Under a cassette's lid, a cathode plate must float up and down on wet stacks 3 to 8 mm thick (80 x 135 mm), in salt buffer with alcohol at up to 80 °C; its holder is needed 3,000 times a year. The plate is 128 x 169 x 0.8 mm with two 12 mm tabs turned up at x ±22, rear faces at y 91.5, and a rubber rim moulded over its edge must grip the holder. From the anode's middle and surface, the lid has 7.3 mm holes at (±38, ±32) from z 24.5 to 27, with 10 mm springs under them (8.4 mm inside) that push down 5.3 to 9.9 N each, and a lock plate with its underside at z 16.5; the plates must stop at gaps of 2.1 and 9.4 mm inside a tray of 145 x 187 mm, where screw heads at x ±50 reach in to y -92.1.

PBT-GF30 stays stiff when warm and takes up little water, and injection moulding gives bed, ribs and posts in one piece at 3,000 a year. Hot buffer slowly breaks plain PBT down and makes it brittle, so the grade must be hydrolysis-stabilised.

The plate lies in a bed 0.8 mm deep with 1 mm of room all round, so metal and plastic can grow differently. Twelve 3 mm holes let the moulded rubber key through. At 142 x 184 mm the carrier clears the tray by 1.5 mm a side. Its ends are cut back for the tabs, whose faces the corners guard by 0.5 mm, and for the screw heads.

Four posts guide it in the lid and centre the springs. They stand over the stack, so the springs' 4 x 9.9 = 40 N doesn't bow the plate round its edges. Their tips lie 27 - 2.1 = 24.9 mm above the cathode's face, where screwed-on washers catch on the lid at the least gap. The ribs end at 16.5 - 9.4 = 7.1 mm and meet the lock plate at the greatest. Channels between them drain at the ends. The posts are cored from both ends, with a 2 mm web between.

CAD program (FreeCAD, mm):

```python
"""Carrier. z = 0 is the cathode's face; TRAY_FLOOR, CATHODE_Z, LOCK_Z, WELL_Z and POST_Z count from 7.5 mm below the anode's surface."""

import FreeCAD as App
import Part
from FreeCAD import Vector
import math

DRAFT = 1
LEAST_DRAFT = 0.6
PILOT_3 = 2.4
SKIN = 2.5
PINS_X = (-22, -4.5, 4.5, 22)
TRAY_FLOOR = 7.5
FRONT_SCREWS = [(-50, 32), (50, 32)]
PLATE_W = 128
PLATE_L = 169
PLATE_T = 0.8
PLATE_R = 5
TAB_Y = 91.5
CATHODE_TABS = ([PINS_X[0], PINS_X[3]], 12, 19)
PLATE_PLAY = 1
GASKET_T = 1
KEY_D = 3
CARRIER_W, CARRIER_L, NOTCH_W, NOTCH_Y = 142, 184, 61, 88
RIVETS = [(i * x, j * y) for x, y in ((67.5, 22), (67.5, 66), (37, 88.5)) for i in (-1, 1) for j in (-1, 1)]
STACK, LEAST_GAP, MOST_GAP = 5, 2.1, 9.4  # between the electrodes; stacks of 3 to 9 keep the carrier off its stops
CATHODE_Z, CARRIER_T = TRAY_FLOOR + STACK, PLATE_T + SKIN
LOCK_Z = 26
LOCK_T = 2
WELL_Z = 32
POSTS = [(x, y) for x in (-38, 38) for y in (-32, 32)]  # over the stack, so that the cathode stays flat
POST_Z = WELL_Z + SKIN + STACK - LEAST_GAP


def outline(width, length, z, radius=0):
    """A rectangle around the z axis, with round corners if it has a radius."""
    x, y = width / 2, length / 2
    if not radius:
        return Part.makePolygon([Vector(-x, -y, z), Vector(x, -y, z), Vector(x, y, z), Vector(-x, y, z), Vector(-x, -y, z)])
    u, v, up = x - radius, y - radius, Vector(0, 0, 1)
    return Part.Wire([
        Part.makeLine(Vector(x, -v, z), Vector(x, v, z)),
        Part.makeCircle(radius, Vector(u, v, z), up, 0, 90),
        Part.makeLine(Vector(u, y, z), Vector(-u, y, z)),
        Part.makeCircle(radius, Vector(-u, v, z), up, 90, 180),
        Part.makeLine(Vector(-x, v, z), Vector(-x, -v, z)),
        Part.makeCircle(radius, Vector(-u, -v, z), up, 180, 270),
        Part.makeLine(Vector(-u, -y, z), Vector(u, -y, z)),
        Part.makeCircle(radius, Vector(u, -v, z), up, 270, 360),
    ])


def prism(width, length, z0, z1, radius=0, draft=DRAFT):
    """A drafted block, width x length at z0, that narrows toward z1."""
    inset = abs(z1 - z0) * math.tan(math.radians(draft))
    tip = outline(width - 2 * inset, length - 2 * inset, z1, radius - inset if radius else 0)
    return Part.makeLoft([outline(width, length, z0, radius), tip], True, True)


def peg(d, z0, z1, draft=DRAFT):
    """A drafted boss or core pin that stands on z0 and is d across at its tip, z1."""
    h = abs(z1 - z0)
    return Part.makeCone(d / 2 + h * math.tan(math.radians(draft)), d / 2, h, Vector(0, 0, z0), Vector(0, 0, z1 - z0))


def bore(d, mouth, end):
    """A cored hole that narrows from its mouth, d across at half its depth."""
    return peg(d - abs(end - mouth) * math.tan(math.radians(LEAST_DRAFT)), mouth, end, LEAST_DRAFT)


def bed(places, width):
    """The recess in which an electrode lies, free to grow with the heat."""
    plate = outline(PLATE_W + 2 * PLATE_PLAY, PLATE_L + 2 * PLATE_PLAY, 0, PLATE_R + PLATE_PLAY)
    w = width + 2 * PLATE_PLAY
    tabs = [Part.makeBox(w, TAB_Y + PLATE_PLAY, PLATE_T, Vector(x - w / 2, 0, 0)) for x in places]
    return Part.Face(plate).extrude(Vector(0, 0, PLATE_T)).multiFuse(tabs).removeSplitter()


def notches():
    """The carrier's ends are cut back for the contact tabs, which its corners guard, and for the heads of the front's screws."""
    h = CARRIER_T + GASKET_T
    tabs = [Part.makeBox(NOTCH_W, 10, h, Vector(-NOTCH_W / 2, y, -GASKET_T)) for y in (-NOTCH_Y - 10, NOTCH_Y)]
    head = Part.Face(outline(14, 10, -GASKET_T, 2)).extrude(Vector(0, 0, h))
    return tabs + [head.translated(Vector(x, -NOTCH_Y - 6, 0)) for x, _ in FRONT_SCREWS]


stop, top = LOCK_Z - LOCK_T - TRAY_FLOOR - MOST_GAP, POST_Z - CATHODE_Z

lower, upper = [prism(CARRIER_W, CARRIER_L, PLATE_T, face, PLATE_R + 3) for face in (0, CARRIER_T)]
carrier = lower.fuse(upper).removeSplitter()
carrier = carrier.cut(bed(*CATHODE_TABS[:2]))
carrier = carrier.cut(notches())
carrier = carrier.cut([Part.makeCylinder(KEY_D / 2, CARRIER_T, Vector(x, y, 0)) for x, y in RIVETS])

# the channels between the ribs drain at the ends
rib = prism(1.6, PLATE_L, CARRIER_T, stop)
ribs = [rib.translated(Vector(s * x, 0, 0)) for s in (-1, 1) for x in (9, 27, 52)]
ribs.append(prism(PLATE_W, 1.6, CARRIER_T, stop))

post = peg(6.4, CARRIER_T, top, LEAST_DRAFT)
posts = [post.translated(Vector(x, y, 0)) for x, y in POSTS]
carrier = carrier.multiFuse(ribs + posts).removeSplitter()

bores = [bore(PILOT_3, top, top - 10), bore(3.6, PLATE_T, top - 12)]
carrier = carrier.cut([b.translated(Vector(x, y, 0)) for x, y in POSTS for b in bores])

result = carrier.removeSplitter()
Part.show(result)
```
